- Holds 10 litres of spray liquid under a drone and carries its battery and pump.
- Datum: midway between four hanging points; y to the rear, z up.
- Hanging: level tabs land from above at (±147, ±65, 0), with M5 screws.
- Legs: 350 mm apart at z = 0. Ground: z = -200; keep 65 mm free below the outlet.
- Battery: 148 x 190 x 66 mm, 4 kg, centred at y = 14 on top. Its plate and stops need M4 threads at (0, -104), (0, 136), (±50, -88.5), (±24, 116.5). A 25 mm strap crosses it at y = -10 and runs down on both sides to braces at x = ±182, z = 13.
- Pump: 66 x 34 mm pattern of M4 threads underneath, at the rear; flow meter and tee, one thread each ahead of the pattern's middle: 106 mm at x = 56, and 84 mm at x = -64.
- Filler neck: 91 mm opening at the front, tilted forward. Outlet neck: 22 mm opening, facing down. Both are welded in.
- It must drain to the outlet.
- Load: 2.6 times gravity.
- Fertiliser, pesticide, sun.
- 3,000 a year.

A closed hollow body with threads on nearly every side suits rotational moulding in HDPE, which welds well and resists the chemicals. The grade must be stabilised against sun and resist stress cracking, as sprays carry wetting agents and the plastic shrinks tight round its metal inserts. The wall is 3 mm. The mould parts at the belt, which lies 12 mm below the datum and rises toward the front. The two openings are cut afterwards.

Threads sit in blind hexagonal inserts that are moulded in. The wall runs unbroken round each, so a screw can't start a leak. There are 34, of which 18 are spares on roof, back and underside.

The tank is about 326 mm wide, 440 mm long and 162 mm high. Ledges at the sides meet the hanging tabs; each bolt bears about 16 x 9.81 x 2.6 / 4 = 102 N on average. The liquid's middle lies about 30 mm ahead of the datum and the battery's 14 mm behind it, so the whole load's lies about (10 x 30 - 4 x 14) / 16 = 15 mm ahead, and each front bolt bears about 102 x (1 + 15 / 65) = 126 N. A well 22 mm deep in the roof keeps the battery low.

The floor rises 9 degrees toward the rear, from a flat sump that holds the outlet. Insert positions scatter as the plastic shrinks, so the pump needs wide holes under washers. So do the hanging tabs: their threads lie 294 mm apart, where a scatter of 0.5% is 1.5 mm. The tabs have the usual 5.5 mm holes, which take up only 0.5 mm of that; their designer is asked for 7 mm holes, which take up 2 mm, under washers 15 mm wide. The battery plate's M4 threads lie up to 240 mm apart, where the scatter is 1.2 mm; the plate has 5.5 mm holes, which take up 1.5 mm. The filled volume is to be tested.

CAD program (build123d, mm):

```python
"""Tank."""

from functools import cache
from math import cos, radians, sin, tan
from build123d import *

SIDES = (1, -1)
LEG_Y = 65
TANK_WALL = 3
TANK_ROUND = 9
BELT_Z, LEDGE_X = -12, 134
BELT = [(34, -272, 16), (84, -240, 11), (146, -146, -3.6), *((x, y, BELT_Z) for x, y in ((163, -92), (163, 98), (144, 140), (96, 168)))]
BELT_SLOPES = [(6, 60), (12, 58), (27, 54), (22, 52), (14, 52), (18, 52), (20, 55), (10, 55)]  # lean of the wall above and below each stretch of the belt
TANK_TOP, WELL_FLOOR, SUMP_Z = 78, 56, -84
TANK_BOLT_X = 147
BLIND_L = 11.5
BLIND_HEAD = 0.8
BLIND_FOOT = 3.5
FILLER_AT, FILLER_TILT = (0, -210, 56), 22
FILLER_D = 105
OUTLET_Y = -84
OUTLET_D = 36
NECK_STEP = 14  # each neck's spigot lies in a hole so much under its thread
FILLER_BORE, OUTLET_BORE = FILLER_D - NECK_STEP, OUTLET_D - NECK_STEP
FLOOR_AT, FLOOR_TILT = (0, -55, SUMP_Z), 9
PUMP_Y = 128
PUMP_SCREWS = [(x, y) for x in (-33, 33) for y in (-17, 17)]
ELBOW_X = 80
METER_AT = (24 - ELBOW_X, 22)
TEE_AT = (ELBOW_X - 16, 44)
BATTERY_SIZE, BATTERY_Y = (148, 190, 66), 14
PLATE_SCREW_Y = (-104, 136)
BUFFER_D = 15
BUFFERS = [(s * x, BATTERY_Y + end * (BATTERY_SIZE[1] + BUFFER_D) / 2) for x, end in ((50, -1), (24, 1)) for s in SIDES]
STRAP_Y = -10
SPARE_INSERTS = [(s * x, y) for s in SIDES for x, y in ((60, -140), (100, -76), (100, 66))]
FLOOR_INSERTS = [(x, y) for x in (-33, 33) for y in (40, 70)]
ADD, CUT = Mode.ADD, Mode.SUBTRACT
ON_BASE = (Align.CENTER, Align.CENTER, Align.MIN)


def polygon(points, plane=Plane.XY, r=0, grow=0):
    anticlockwise = sum(a[0] * b[1] - a[1] * b[0] for a, b in zip(points, [*points[1:], points[0]])) > 0
    with BuildSketch(plane) as sketch:
        Polygon(*(points if anticlockwise else points[::-1]), align=None)
        if grow:
            offset(amount=grow, kind=Kind.INTERSECTION)
        if r:
            fillet(sketch.vertices(), r)
    return sketch.sketch


def level(z):
    return Plane.XY.offset(z)


def polar(r, angle):
    return r * cos(radians(angle)), r * sin(radians(angle))


def circle_of(d, count=4, start=45):
    return [polar(d / 2, start + k * 360 / count) for k in range(count)]


def posts(d, places, z0, z1, mode=ADD, draft=0):
    """Upright bosses or holes from z0 to z1."""
    with Locations(*(Plane((x, y, z0), z_dir=(0, 0, z1 - z0)) for x, y in places)):
        if draft:
            Cone(d / 2, d / 2 - abs(z1 - z0) * tan(radians(draft)), abs(z1 - z0), align=ON_BASE, mode=mode)
        else:
            Cylinder(d / 2, abs(z1 - z0), align=ON_BASE, mode=mode)


def disc(d, z0, z1, mode=ADD, draft=0):
    posts(d, [(0, 0)], z0, z1, mode, draft)


def turned(profile, mode=ADD):
    """Revolves (radius, z) about z."""
    revolve(polygon(profile, Plane.XZ), Axis.Z, mode=mode)


def hexagon(apothem):
    return circle_of(2 * apothem / cos(radians(30)), 6, 30)


FILLER = Pos(FILLER_AT) * Rot(FILLER_TILT, 0, 0)
TANK_FLOOR = Pos(FLOOR_AT) * Rot(FLOOR_TILT, 0, 0) * Rot(0, 180, 0)  # z points out of the sloping floor
OUTLET = Pos(0, OUTLET_Y, SUMP_Z) * Rot(0, 180, 0)


def facet(at, heading, rise):
    """A face through a point, by its outward normal's heading, anticlockwise from the x axis, and rise."""
    return Vector(at), Vector(*polar(cos(radians(rise)), heading), sin(radians(rise)))


def pebble(facets, radius, grow=0):
    """The solid inside the facets and their mirror images in x, its edges rounded, and grown all round."""
    planes = {tuple(round(v, 4) for v in (s * at.X, at.Y, at.Z, s * n.X, n.Y, n.Z)) for at, n in facets for s in SIDES[: 1 + (abs(n.X) > 1e-6)]}
    with BuildPart() as solid:
        Box(900, 900, 900)
        for plane in sorted(planes):
            split(bisect_by=Plane(plane[:3], z_dir=plane[3:]).offset(-radius), keep=Keep.BOTTOM)
        offset(amount=radius + grow, kind=Kind.ARC)
    return solid.part


@cache
def tank_form(inset=0):
    """The tank's outside, or with an inset the room in it."""
    belt = [Vector(0, *BELT[0][1:]), *map(Vector, BELT), Vector(0, *BELT[-1][1:])]
    facets = [facet((0, 0, TANK_TOP), 0, 90), facet((0, 0, SUMP_Z), 0, -90), facet(FLOOR_AT, 90, FLOOR_TILT - 90), facet(FILLER_AT, -90, 90 - FILLER_TILT)]
    for a, b, (over, under) in zip(belt, belt[1:], BELT_SLOPES):
        out = (b - a).cross(Vector(0, 0, 1)).normalized()
        facets += [(a + Vector(0, 0, up), out.rotate(Axis((0, 0, 0), a - b), rise)) for up, rise in ((0, 2), (0, -2), (12, over), (-10, -under))]
    well = [facet((0, 0, WELL_FLOOR), 0, -90), facet((82, 0, WELL_FLOOR), 0, -15), facet((0, -120, WELL_FLOOR), -90, -15)]
    notch = [facet((0, 0, WELL_FLOOR + 4), 0, -90), *(facet((0, STRAP_Y + s * 26, WELL_FLOOR), s * 90, -25) for s in SIDES)]
    channel = [facet(Vector(FLOOR_AT) + Vector(0, 0, 7), -90, 90 - FLOOR_TILT), facet((19, 0, SUMP_Z + 16), 0, 25), facet((0, -28, SUMP_Z + 10), -90, 25), facet((0, 26, SUMP_Z + 20), 90, 25)]
    ledge = [facet((0, 0, 0), 0, -90), facet((60, 0, 0), 0, -12), facet((50, -104, 0), -60, -15), facet((50, 104, 0), 60, -15)]
    recess = [facet((0, 0, 14), 0, -90), facet((72, 0, 14), 0, -12), *(facet((60, STRAP_Y + s * 20, 14), s * 70, -12) for s in SIDES)]
    flank = [facet((0, 0, 4), 0, -90), facet((0, BELT[-1][1] - 4, 0), -90, -BELT_SLOPES[-1][0]), facet((118, BELT[-1][1] - 4, 0), -45, -18)]  # on each side of the back's raised panel
    with BuildPart() as form:
        add(pebble(facets, TANK_ROUND, -inset))
        for hollow in (well, notch, channel):
            add(pebble(hollow, 5, inset), mode=CUT)
        for hollow in (ledge, recess, flank):
            side = pebble(hollow, 5, inset)
            with Locations(*((s * (LEDGE_X + 60), 0) for s in SIDES)):
                add(side, mode=CUT)
    return form.part


def tank_inserts():
    """Each blind insert's thread and place; z points out of the tank."""
    over, under = BELT_SLOPES[-1]
    back, slope = (Pos(0, BELT[-1][1], BELT_Z + up) * Rot(rise - 90, 0, 0) * Pos(0, along) for up, rise, along in ((12, over, -25), (-10, -under, 31)))
    return [*((5, Pos(sx * TANK_BOLT_X, sy * LEG_Y, 0)) for sx in SIDES for sy in SIDES),
            *((4, TANK_FLOOR * Pos(x, PUMP_Y + y)) for x, y in PUMP_SCREWS),
            *((4, TANK_FLOOR * Pos(at)) for at in (METER_AT, TEE_AT, *FLOOR_INSERTS)),
            *((4, Pos(x, y, WELL_FLOOR)) for x, y in (*((0, y) for y in PLATE_SCREW_Y), *BUFFERS)),
            *((4, Pos(x, y, TANK_TOP)) for x, y in SPARE_INSERTS),
            *((4, face * Pos(at)) for face in (back, slope) for at in PUMP_SCREWS)]


@cache
def insert_shank(d):
    """What lies in the tank's wall: a hexagon against turning, and a foot against pulling out."""
    with BuildPart() as shank:
        extrude(polygon(hexagon(d / 2 + 1), level(-BLIND_L)), BLIND_L + BLIND_HEAD)
        disc(d + 5, -BLIND_L, BLIND_FOOT - BLIND_L)
    return shank.part


@cache
def insert_boss(d):
    """The wall as it melts on round an insert."""
    r, foot, step, end = d / 2 + 1.2 + TANK_WALL, d / 2 + 2.5 + TANK_WALL, BLIND_FOOT - BLIND_L, -BLIND_L - TANK_WALL
    with BuildPart() as boss:
        turned([(0, -1.5), (r + 0.8, -1.5), (r + 0.2, step + 3), (foot - 0.1, step + 0.8), (foot + 0.1, end + 2.2), (foot - 2, end), (0, end)])
    return boss.part


with BuildPart() as tank:
    add(tank_form())
    add(tank_form(TANK_WALL), mode=CUT)
    add([place * insert_boss(d) for d, place in tank_inserts()])
    add([place * insert_shank(d) for d, place in tank_inserts()], mode=CUT)
    for d, place in ((FILLER_BORE, FILLER), (OUTLET_BORE, OUTLET)):
        with Locations(place):
            Cylinder(d / 2, 2 * TANK_WALL + 2, mode=CUT)

result = tank.part
```
